An induction motor's rotor core, 79.3 mm across and 140 mm long, has 28 closed drop-shaped slots of 45 mm², from 24.5 to 38.8 mm off the axis, skewed by 10° over its length. This part fills them with conductors and joins these at both ends. At rated load each slot carries about 259 A and each end joint about 582 A. Some 4,050 W cross the air gap, so every 40 W lost here costs 1% of speed. The rated 21.5 Nm at 1,680 rpm takes 3,780 W of that and leaves about 270 W to lose. The rotor must pass an 80 mm bore and may extend 25 mm beyond each core face. The shaft has a 39 mm collar in front of the core. It runs to 8,000 rpm, must allow balancing, and should stir the air inside the closed motor. 2,500 a year.

Separate bars for skewed, drop-shaped slots would be dear to make and to join, so the cage is die-cast straight into the stack. Each end has a ring 78.4 mm outside, 47 mm inside and 6.5 mm thick, which gives 100 mm² for the ring current and clears both the 80 mm bore and the collar. Seven vanes, 7 mm high, stir the air. Seven pegs between them take balancing washers. Vanes and pegs taper by 4° a side to leave the die, and the whole end stands 13.5 mm beyond the core.

The alloy is the weak point. A380 casts well but conducts at only about 27% of copper. From the slot and ring sections I work out about 455 W of loss cold, or 11% of the speed, so the cage as drawn misses the 270 W and the rated speed. Aluminium of 99.7% purity in the same shape would lose about 200 W cold and 280 W at 120 °C, which ends some 5 rpm short of the rated speed. The die suits it, and the rated speed needs it.

The model, in build123d:

```python
"""Cage. Cast into the skewed rotor stack: 28 bars and two shorting rings."""

import functools
import math
from build123d import *

SHEET = 0.5
SHEETS = 280
STACK_L = SHEET * SHEETS
SLOTS = 36
BARS, BAR_HEAD_R, BAR_HEAD_D, BAR_FOOT_R, BAR_FOOT_D = 28, 36.6, 4.4, 25.5, 2
SKEW = 360 / SLOTS
END_RING_D, END_RING_BORE, END_RING_T, END_RING_LAND = 78.4, 47, 6.5, 5
VANES, VANE_H, PEG_D, PEG_H = 7, 7, 4, 6
DOWN = (Align.CENTER, Align.CENTER, Align.MAX)


def polar(radius, angle):
    return radius * math.cos(math.radians(angle)), radius * math.sin(math.radians(angle))


def circle_of(pcd, count, first=0):
    return [polar(pcd / 2, first + 360 * k / count) for k in range(count)]


def level(points, z):
    return [(x, y, z) for x, y in points]


def lean(angle, depth):
    return depth * math.tan(math.radians(angle))


def outline(*corners):
    """A flat outline through corners (x, y), rounded where they are (x, y, radius)."""
    with BuildSketch() as flat:
        Polygon(*[c[:2] for c in corners], align=None)
        for radius in {c[2] for c in corners if len(c) == 3}:
            spots = [c[:2] for c in corners if c[2:] == (radius,)]
            fillet([v for v in flat.vertices() if any(math.dist(s, (v.X, v.Y)) < 1e-4 for s in spots)], radius)
    return flat.sketch


def section(*corners):
    """Half the section of a round piece, through corners (radius, z)."""
    return Plane.XZ * outline(*corners)


def post(d, height, draft=2):
    """A drafted boss or core pin that is d across at z = 0 and grows toward z = -height."""
    with BuildPart() as cone:
        Cone(d / 2 + lean(draft, height), d / 2, height, align=DOWN)
    return cone.part


def bar_corners():
    """A drop-shaped rotor slot along x."""
    taper = (BAR_HEAD_D - BAR_FOOT_D) / 2 / (BAR_HEAD_R - BAR_FOOT_R)
    near, far = BAR_FOOT_R - BAR_FOOT_D / 2, BAR_HEAD_R + BAR_HEAD_D / 2
    foot, head = BAR_FOOT_D / 2 * (1 - taper), BAR_HEAD_D / 2 * (1 + taper)
    return [(near, -foot, 0.4 * BAR_FOOT_D), (far, -head, 0.45 * BAR_HEAD_D), (far, head, 0.45 * BAR_HEAD_D), (near, foot, 0.4 * BAR_FOOT_D)]


@functools.cache
def skewed_bar():
    return Solid.extrude_linear_with_rotation(outline(*bar_corners()).face(), (0, 0, 0), (0, 0, STACK_L), SKEW)


@functools.cache
def end_ring():
    """One shorting ring, with vanes that stir the air and pegs for balancing washers."""
    outer, inner, middle = END_RING_D / 2, END_RING_BORE / 2, (END_RING_D + END_RING_BORE) / 4
    with BuildPart() as ring:
        revolve(section((inner, 0), (outer, 0), (outer, END_RING_LAND), (outer - 0.2, END_RING_T, 1), (inner + lean(4, END_RING_T), END_RING_T, 1)), Axis.Z)
        with BuildSketch(Plane.XY.offset(END_RING_T)):
            with PolarLocations(middle, VANES):
                SlotOverall(11, 3)
        extrude(amount=VANE_H, taper=4)
        with Locations(*level(circle_of(2 * middle, VANES, 180 / VANES), END_RING_T + PEG_H)):
            add(post(PEG_D - 0.8, PEG_H, 4))
    return ring.part


with BuildPart() as cage:
    with PolarLocations(0, BARS):
        add(skewed_bar())
    with Locations(Location((0, 0, 0), (180, 0, 0)), Location((0, 0, STACK_L))):
        add(end_ring())

result = cage.part
```
